A plastic frame stands on the copper base of a power module, and the joint between them must be closed before a thin liquid gel is poured inside. The same joint holds the frame until the module is screwed down.

Take the base's centre as datum. The frame's opening is 106 x 47 mm with its corners cut 7.8 mm at 45°. Metal bushes hold the frame's flat underside 0.2 mm above the base. They are 7.8 mm in diameter, stand at 110 x 50 mm, and must seat on clean metal. Blind holes of 2.1 mm open in the frame's underside at 94 x 56 mm and should stay clear. The frame's underside may be shaped to suit the joint.

The base can pass 90 °C, and copper and plastic expand differently. 100,000 joints a year.

Silicone stays soft when hot and gives as the two materials expand. It is dispensed as a bead into a groove in the upturned frame, then squeezed against the base.

The bushes set the film at 0.2 mm. It is 3.5 mm wide, measured outward from the opening. At the cut corners that leaves about 0.6 mm to the bushes, so no glue gets under them, and about 0.3 mm to the blind holes.

A film alone would depend on an even spread. So a ridge 1.2 mm wide rises a further 0.6 mm into the frame, all the way round. It starts 1.5 mm from the opening, which leaves a flat land on the gel's side. The ring has no break, so the liquid gel has no way out.

The model, in OpenSCAD:

```openscad
// Adhesive bead.

$fn = 96;

bead_land = 1.5;  // flat land between the frame's opening and the glue groove
bead_w = 1.2;
bead_t = 0.6;
film_w = 3.5;  // the bead is laid proud and squeezed to a film, whose thickness the bushes set
film_t = 0.2;
shelf_play = 0.5;
shelf_cut = 7.8;
ceramic_end = 52.5;
ceramic_w = 46;

// The frame's opening, with its corners cut.
module well() {
    length = 2 * (ceramic_end + shelf_play);
    width = ceramic_w + 2 * shelf_play;
    hull() {
        square([length, width - 2 * shelf_cut], center = true);
        square([length - 2 * shelf_cut, width], center = true);
    }
}

union() {
    linear_extrude(film_t)
        difference() {
            offset(r = film_w) well();
            well();
        }
    linear_extrude(film_t + bead_t)
        difference() {
            offset(r = bead_land + bead_w) well();
            offset(r = bead_land) well();
        }
}
```
